This arm carries one rotor of a folding quadcopter and houses its drive. Datum: rotor axis and the arm's underside, x outward.

- Hinge: a vertical post at (−76, −5.5), 4 mm thick at its top and 4.18 mm at its foot, between shoulders at z −0.1 and 7.5. The arm swings 115.5°. A spring finger 5.45 mm from the post's axis, 153° round from x when open, must click at both ends. It hangs from the body's upper shell, down to z 0.2.
- Motor: 7 mm can, 16 mm long, lying along x at z 4.9 with its front face at x −9.1. It needs cooling air. Its two 0.55 mm leads run inward through the arm and out under the knuckle, round the post.
- Rotor shaft: two flanged bushes, 3.5 mm outside and 2 mm long, flange seats at z 8.5 and 12.9. A 15.4 mm gear turns below them.
- A separate cover closes the underside. Its two ears, 4.2 mm wide and 4.3 mm high, come out through the wall at (−1, ±9.35).
- A ring of 13 mm bore is cemented on top at z 12.4, round the rotor axis, with three 1.1 mm pegs on a 7.3 mm radius.
- A clip-on guard grips two 2.7 mm pillars at (−1, ±9.35) and a 4.6 mm notch at the outer end.
- Blades sweep above z 16; inboard of x −25 another rotor passes 3 mm below.

Lift is 0.55 N; a hard landing pushes up with 3.4 N at x 4.4. We need 100,000 a year.

A hard landing bends the arm's root with 3.4 N × 71 mm = 240 N·mm, about 9 MPa in 1 mm walls of moulded ABS. The arm is a channel open below, 11.4 mm wide and 10.3 mm deep. Motor and gear go in from that side. At the hinge it drops to 7.4 mm, which leaves 0.2 mm of play between the shoulders.

Both bushes press into one straight bore, so they line up. It is 3.46 mm, held to ±0.035 mm.

Two cradles of 6.95 mm pinch the 7 mm can, and ribs at its ends limit its slide to 0.38 mm. Three slots over the motor and three gills on the edge let air through.

The knuckle carries two lobes on a 4.9 mm radius. Each stops 17° past the finger, so the finger pushes the arm on against its stop. The guard's pillars also take two of the cover's four screws; the other two have bosses in the channel.

The part in build123d (millimetres):

```python
"""Front right arm."""

import functools
import math
from build123d import *

ARM_ANGLE = 27
HINGE = (-76, -5.5)                     # along and across the arm, from its rotor
FOLD = 115.5
RIB = 1
DRAFT = math.tan(math.radians(0.7))
ARM_PILOT = 0.95
GLUE_GAP = 0.12                                 # play of a cemented peg or seat
ARM_HALF, ARM_H, ARM_WALL, ARM_EDGE_R, ARM_DRAFT = 5.7, 10.3, 1, 1.5, math.tan(math.radians(1))
ROOT_H = 7.4
ROOT_END = -66.4
ROOT_EDGE_R = 1
REAR_ROOT_Z = 4.2
ARM_TOP = {False: [(-3, -3, ARM_H, 0.5), (-52.5, -62, ARM_H, 0.5), (-55.3, -64.4, ROOT_H, 0), (-68, -68, ROOT_H, 0)],
           True: [(-3, -3, ARM_H, 0.5), (-49, -55.5, ARM_H, 0.5), (-55.5, -64, REAR_ROOT_Z + ROOT_H, 0), (-68, -68, REAR_ROOT_Z + ROOT_H, 0)]}
RAMP, RAMP_SKEW = (-48, -60), -0.9
PANEL_H = 0.3
PANEL = [(-13, -7), (-13, -5.2), (-21.3, 2), (-48, 2), (-51.5, 5.2), (-51.5, 7), (-58.5, 7), (-58.5, 5.2), (-50, -3.3), (-22, -3.3), (-19.5, -5.2), (-19.5, -7)]
VENT_PITCH, VENT, GILL, GILL_Z = 3.7, [(-23.2, 1.6), (-21.7, 1.6), (-17.3, -2.9), (-18.8, -2.9)], [(-40.4, 2.7), (-38.8, 2.7), (-42.2, 6.6), (-43.8, 6.6)], 5
POD_R = 9.05
POD_H = 12.4
POD_SPIGOT_R = 6.5
POD_NOSE = {0: [(10.5, 2.7, 3), (5.6, 6.9)], 7.3: [(9.8, 2.9, 3), (5.6, 6.6)]}
LUG, LUG_D, EAR_D, EAR_H = (-1, 9.35), 2.7, 4.2, 4.3
RING_PEG_D, RING_PEG_AT = 1.1, 7.3
BEAM_SCREWS = [(-30, 0), (-44.5, 0)]
ARM_SCREWS = [LUG, (LUG[0], -LUG[1]), *BEAM_SCREWS]
KNUCKLE_R = 5.4
POST_D = 4
TUBE_D = 6.2
BUMP_CIRCLE, BUMP_R, BUMP_H, BUMP_PAST = 4.9, 1.5, {False: 1.5, True: 4.1}, 17      # the knuckle's detent bumps
MOTOR_D = 7
MOTOR_L = 16
MOTOR_X = -9.1
MOTOR_Z = 4.9
CRADLES, CRADLE_GRIP = (-9.9, -24.4), 0.05
BUSH_D = 3.5
BUSH_PRESS = 0.04
TUBE_Z = (8.5, 12.9)                    # the pod's bearing tube


def both(half):
    """A whole outline from its right half."""
    return [(-p[0], *p[1:]) for p in half] + half[::-1]


def oblong(x0, x1, y0, y1, r=0):
    return [(x0, y0, r), (x1, y0, r), (x1, y1, r), (x0, y1, r)]


def polar(r, angle, centre=(0, 0)):
    return centre[0] + r * math.cos(math.radians(angle)), centre[1] + r * math.sin(math.radians(angle))


def outline_edges(points, z=0, inset=0):
    """Lines and arcs at height z through (x, y, corner radius) points, moved inward by inset."""
    spots = [Vector(p[0], p[1], z) for p in points]
    turn = math.copysign(1, sum(a.cross(b).Z for a, b in zip(spots, spots[1:] + spots[:1])))
    corners = []
    for k, spot in enumerate(spots):
        a, b = (spot - spots[k - 1]).normalized(), (spots[(k + 1) % len(spots)] - spot).normalized()
        inward = Vector(0, 0, turn).cross(a + b) / (1 + a.dot(b))
        spot, r = spot + inward * inset, sum(points[k][2:])
        if not r:
            corners.append([spot])
            continue
        convex, half = math.copysign(1, a.cross(b).Z * turn), math.acos(a.dot(b)) / 2
        r = max(r - convex * inset, 0.2)
        corners.append([spot - a * r * math.tan(half), spot + (b - a).normalized() * r * (1 / math.cos(half) - 1), spot + b * r * math.tan(half)])
    edges = []
    for corner, following in zip(corners, corners[1:] + corners[:1]):
        edges += [Edge.make_three_point_arc(*corner)] if len(corner) > 1 else []
        edges.append(Edge.make_line(corner[-1], following[0]))
    return edges


def half_section(profile):
    """A sketch through (r, z) points, to be revolved about z."""
    return Face(Wire.make_polygon([(r, 0, z) for r, z in profile]))


def stack(*levels):
    """A ruled loft through (points, z, inset) levels; flat and conical sides stay planes and cones."""
    def side(a, b):
        corners = [a @ 0, a @ 1, b @ 1, b @ 0]
        if a.geom_type == GeomType.LINE and abs((a % 0).cross(b @ 0 - a @ 0).normalized().dot(b @ 1 - a @ 0)) < 1e-8:
            return Face(Wire.make_polygon(corners))
        if a.geom_type == GeomType.CIRCLE and math.dist(tuple(a.arc_center)[:2], tuple(b.arc_center)[:2]) + (a % 0 - b % 0).length < 1e-8:
            way = (0, 0, (a % 0).cross(a % 0.5).Z)
            return Face.revolve(Edge.make_line(a @ 0, b @ 0), math.degrees(a.length / a.radius), Axis(a.arc_center, way))
        return Face.make_surface_from_curves(a, b)
    rings = [outline_edges(*level) for level in levels]
    sides = [side(a, b) for low, high in zip(rings, rings[1:]) for a, b in zip(low, high)]
    return Solid(Shell([Face(Wire(rings[0])), *sides, Face(Wire(rings[-1]))])).fix()


def drafted(points, root, tip, inset=0, draft=DRAFT):
    """An extrusion that narrows from its root to its tip."""
    return stack((points, root, inset), (points, tip, inset + abs(tip - root) * draft))


def peg(x, y, d, root, tip, draft=DRAFT):
    """A boss, or a core pin, that narrows from d at its root."""
    plane, h = Plane((x, y, root), x_dir=(1, 0, 0), z_dir=(0, 0, tip - root)), abs(tip - root)
    return Solid.make_cone(d / 2, d / 2 - h * draft, h, plane) if draft else Solid.make_cylinder(d / 2, h, plane)


def pin(x, y, d, z0, z1):
    return peg(x, y, d, z0, z1, 0)


def rod(start, way, d, length):
    return Solid.make_cylinder(d / 2, length, Plane(start, z_dir=way))


def block(x0, x1, y0, y1, z0, z1):
    return Solid.make_box(abs(x1 - x0), abs(y1 - y0), abs(z1 - z0), Plane((min(x0, x1), min(y0, y1), min(z0, z1))))


def across(profile, x0=-60, x1=60):
    """A (y, z) profile drawn out along x."""
    return Solid.extrude(Face(Wire.make_polygon([(x0, y, z) for y, z in profile])), (x1 - x0, 0, 0))


def turned(profile):
    return Solid.revolve(half_section(profile), 360, Axis.Z)


def common(a, b):
    return Part(a.intersect(b).solids())


def arm_plan():
    return [(-4, -ARM_HALF), (-4, ARM_HALF), (ROOT_END, ARM_HALF), polar(5, 78, HINGE), (HINGE[0] - 2, HINGE[1]), polar(5.1, -62, HINGE), (ROOT_END, -ARM_HALF)]


def root_z(rear):
    return REAR_ROOT_Z if rear else 0


def arm_top(rear, grow):
    """All that lies under the arm's crowned back, grown by so much."""
    def section(inner, outer, h, crown):
        shift = 0 if rear or inner > -50 else -0.6 * grow
        spot = lambda y, z: Vector((inner + outer) / 2 + (outer - inner) * y / (2 * ARM_HALF) + shift, y, z)
        y, z, r = ARM_HALF - ARM_EDGE_R, h - crown - ARM_EDGE_R, ARM_EDGE_R + grow
        edges = [Edge.make_line(spot(-y - r - 1, -2), spot(y + r + 1, -2))]
        for s in (1, -1):
            edges += [Edge.make_line(spot(s * (y + r + 1), -2), spot(s * (y + r), z)),
                      Edge.make_three_point_arc(spot(s * (y + r), z), spot(s * (y + r * 0.707), z + r * 0.707), spot(s * y, z + r)),
                      Edge.make_line(spot(s * y, z + r), spot(0, h + grow))]
        return Wire(edges)
    return Solid.make_loft([section(*row) for row in ARM_TOP[rear]], ruled=True)


def arm_bed(rear, lift=0):
    """All that lies below the arm's underside, lifted by so much."""
    line = [(90, 0), (RAMP[0], 0), (RAMP[1], REAR_ROOT_Z), (-190, REAR_ROOT_Z)] if rear else [(90, 0), (-190, 0)]
    profile = [(x - 50 * RAMP_SKEW, -50, z + lift) for x, z in [*line, (-190, -70), (90, -70)]]
    return Solid.extrude(Face(Wire.make_polygon(profile)), (100 * RAMP_SKEW, 100, 0))


def arm_beam(rear, grow):
    sides = lambda top: drafted(arm_plan(), -1, top, -grow - ARM_DRAFT, ARM_DRAFT).fuse(peg(*HINGE, 2 * (KNUCKLE_R + grow), root_z(rear) - 1, top))
    root = sides(root_z(rear) + ROOT_H + grow)
    if grow == 0:
        root = root.fillet(ROOT_EDGE_R, root.edges().group_by(Axis.Z)[-1])
    return common(sides(14), arm_top(rear, grow)).fuse(common(root, block(-90, ROOT_END + 0.3, -15, 9, -2, 14)))


@functools.cache
def arm_room(rear, wall=ARM_WALL):
    r = POD_R - wall
    pod = turned([(0, -1), (r, -1), (r - 0.16, POD_H - wall), (POD_SPIGOT_R - wall, POD_H - wall), (POD_SPIGOT_R - wall - 0.3, POD_H + 0.5 - wall),
                  (0, POD_H + 0.5 - wall)])
    return arm_beam(rear, -wall).fuse(pod)


def ear_notches():
    """Where the undercover's ears come up through the pod's wall."""
    return [drafted(oblong(LUG[0] - EAR_D / 2 - 0.12, LUG[0] + EAR_D / 2 + 0.12, s * 6.5, s * 13), -1, EAR_H) for s in (1, -1)]


def saddle(x, root, tip, inset=0, grip=0):
    """A rib across the arm with a half-round seat for the motor's can."""
    half = ARM_HALF - ARM_WALL + 0.3 - inset
    return drafted(oblong(x - RIB / 2 - 0.05, x + RIB / 2 + 0.05, -half, half), root, tip).cut(rod((x - 2, 0, MOTOR_Z), (1, 0, 0), MOTOR_D - grip, 4))


def cradle(x):
    """A saddle whose cheeks reach past the can's middle and pinch it."""
    r = (MOTOR_D - CRADLE_GRIP) / 2
    mouth = both([(r, MOTOR_Z), (r, MOTOR_Z - 0.6), (r + 0.3, MOTOR_Z - 1.2), (r + 0.3, 0)])
    return saddle(x, ARM_H - 0.85, MOTOR_Z - 1.1, grip=CRADLE_GRIP).cut(across(mouth, x - 2, x + 2))


def bush_seat():
    """One bore for both bushes, so that they line up."""
    r, (low, high) = (BUSH_D - BUSH_PRESS) / 2, TUBE_Z
    return turned([(0, low), (r + 0.2, low), (r, low + 0.3), (r, high - 0.3), (r + 0.2, high), (0, high)])


def detent_bump(rear):
    """Its top is a ramp, up which the finger rides as the shells close."""
    h = BUMP_H[rear]
    return turned([(0, 0), (BUMP_R, 0), (BUMP_R - h * DRAFT, h), (BUMP_R - 0.7, h + 1), (0, h + 1)])


@functools.cache
def make_arm(rear):
    low, top = root_z(rear), root_z(rear) + ROOT_H
    nose = lambda z: ([*POD_NOSE[z], *((x, -y, *r) for x, y, *r in POD_NOSE[z][::-1])], z)
    with BuildPart() as arm:
        # beam with its raised panel, and the pod with the lugs and the notched nose that take a guard
        add(arm_beam(rear, 0))
        add(common(arm_beam(rear, PANEL_H), drafted(PANEL, -1, 14)))
        revolve(half_section([(0, 0), (POD_R, 0), (POD_R - 0.17, POD_H), (POD_SPIGOT_R - 0.05, POD_H), (POD_SPIGOT_R - 0.1, POD_H + 0.5), (0, POD_H + 0.5)]),
                Axis.Z)
        add(stack(*map(nose, POD_NOSE)).cut(drafted(oblong(8.9, 12, -2.3, 2.3), 8, 1.5)))
        add(arm_room(rear), mode=Mode.SUBTRACT)
        add([peg(LUG[0], s * LUG[1], LUG_D, EAR_H - 0.5, POD_H - 0.6) for s in (1, -1)])
        # bearing tube, motor seat, screw bosses and hinge tube
        add(peg(0, 0, BUSH_D + 2.3, POD_H, TUBE_Z[0]))
        add([cradle(x) for x in CRADLES])
        add([drafted(oblong(x, x + RIB, -3.5, 3.5), ARM_H - 0.8, MOTOR_Z + 2.1) for x in (MOTOR_X + 0.05, MOTOR_X - MOTOR_L - RIB - 0.3)])
        add([peg(*at, 3.1, ARM_H - 0.7, 2.4) for at in BEAM_SCREWS])
        add(peg(*HINGE, TUBE_D + 0.1, top - 0.5, low - 0.5))
        # one bump lies against the detent finger when the arm is open, the other when it is folded
        for angle in (180 - ARM_ANGLE + BUMP_PAST, 180 - ARM_ANGLE + FOLD - BUMP_PAST):
            add(detent_bump(rear).moved(Pos(*polar(BUMP_CIRCLE, angle, HINGE), low)).cut(pin(*HINGE, 2 * KNUCKLE_R - 1, -2, 14)))
        add([arm_bed(rear), *ear_notches()], mode=Mode.SUBTRACT)
        bore = (POST_D + 0.14) / 2
        add(turned([(0, low - 1), (bore + 0.35, low - 1), (bore + 0.35, low), (bore + ROOT_H * DRAFT, low + 0.3), (bore, top - 0.3), (bore + 0.3, top),
                    (bore + 0.3, top + 1), (0, top + 1)]).moved(Pos(*HINGE)), mode=Mode.SUBTRACT)
        add(bush_seat(), mode=Mode.SUBTRACT)
        add([peg(*at, ARM_PILOT + 0.05, 2.3, 8.2) for at in ARM_SCREWS], mode=Mode.SUBTRACT)
        with Locations((0, 0, POD_H)), PolarLocations(RING_PEG_AT, 3):
            Hole((RING_PEG_D + GLUE_GAP) / 2, 1.5)
        # cooling slots over the motor, and gills over the long edge at +y
        for k in range(3):
            add([drafted(VENT, 12, ARM_H - 1.9).moved(Pos(k * VENT_PITCH, 0)), drafted(GILL, 12, GILL_Z).moved(Pos(k * VENT_PITCH, 0))], mode=Mode.SUBTRACT)
    return arm.part


result = make_arm(False)
```
